Left runner and front leg of a 46 kg spraying drone. Datum: floor level under mid-frame, x to the left, y aft, z up.
- At the front it is held in a socket for 25 mm round tube: axis along y at x = 149.2, z = 228.2, from y = -165 to -115. Two level M5 bolts cross it at y = -154 and -126.
- At the rear a strut's foot sits on it at x = 232, z = 12.5, with level M5 bolts at y = 330 and 360. An aluminium core of 20.7 mm inside the tube, from y = 322 to 366.5, keeps these bolts from crushing it.
- The runner should bear on the ground from about y = -250 to behind the strut's bolts, and must not dig in when the drone lands moving forward.
- Hard landing: 900 N on this runner, shared equally by socket and strut.
- Mud, stones, pesticide.
- 4,000 a year.

One bent tube can be both runner and leg, which saves a joint near the ground. Both holders take 25 mm round, so I choose the wall: 2 mm in 6061, which leaves a 21 mm bore for the core.

The tube runs flat along the floor, turns up at the front so that it rides over ridges, then bends back and enters the socket level. All bends lie in one plane, leaning in by 21 degrees, which brings the tube from x = 232 to 149 as it rises. They share a radius of 50 mm, twice the diameter, so one set of tools does.

I check the foremost bend. 450 N acts 107 mm behind it and 45 mm outboard, about 52 N m; over 770 mm³ that is 68 MPa, against a yield near 240. A stone midway between socket and strut loads the runner harder: if neither holder resists turning, 450 N at 242 mm makes 109 N m and 142 MPa, still below yield.

The tube is bent in the softer T4 temper and aged to T6 afterwards, then drilled in a jig. The bolt holes are level in the aircraft, so they are 21 degrees off square to the bends.

The model, in build123d:

```python
"""Left skid, lying flat: x runs aft, y up the leaning plane, z outward. The origin is on the runner's axis, at (232, 0, 12.5) from the brief's datum."""

import math
from build123d import *

def tan(angle):
    return math.tan(math.radians(angle))


CENTRE = [(0, 0)]
PIN_HOLE = 5.3  # for M5 cross bolts
SKID_D = 25
SKID_WALL = 2
SKID_BEND = 50
SKID_LEAN = 21
SKID_PATH = [(378, 0), (-275, 0), (-370, 126), (-286, 231), (-113, 231)]  # y, and height along the leaning plane
SOCKET_Y = -140
SOCKET_PINS = (-14, 14)
FOOT_BOLTS = [(330, SKID_D / 2), (360, SKID_D / 2)]
UP = (Align.CENTER, Align.CENTER, Align.MIN)


def rounds(places, d, start, end, draft=0, on=Plane.XY, mode=Mode.ADD):
    """Feature: round bosses of diameter d at start, narrowing toward end by their draft."""
    height, turn = abs(end - start), (0 if end > start else 180, 0, 0)
    with Locations(*[on.location * Location((x, y, start), turn) for x, y in places]):
        if draft:
            Cone(d / 2, d / 2 - height * tan(draft), height, align=UP, mode=mode)
        else:
            Cylinder(d / 2, height, align=UP, mode=mode)


def holes(places, d, start, end, draft=0, on=Plane.XY):
    rounds(places, d, start, end, draft, on, Mode.SUBTRACT)


def skid_holes(side):
    """Centres of the bolt holes in a skid as it lies flat, and their direction, which is level in the aircraft."""
    places = [(y, 0, 0) for y, _ in FOOT_BOLTS] + [(SOCKET_Y + y, SKID_PATH[-1][1], 0) for y in SOCKET_PINS]
    return places, Vector(0, 0, 1).rotate(Axis.X, side * SKID_LEAN)


side = 1

places, way = skid_holes(side)
with BuildPart() as part:
    with BuildLine():
        FilletPolyline(SKID_PATH, radius=SKID_BEND)
    with BuildSketch(Plane.YZ.offset(SKID_PATH[0][0])):
        Circle(SKID_D / 2)
        Circle(SKID_D / 2 - SKID_WALL, mode=Mode.SUBTRACT)
    sweep()
    for at in places:
        holes(CENTRE, PIN_HOLE, -SKID_D, SKID_D, on=Plane(at, z_dir=way))

result = part.part
```
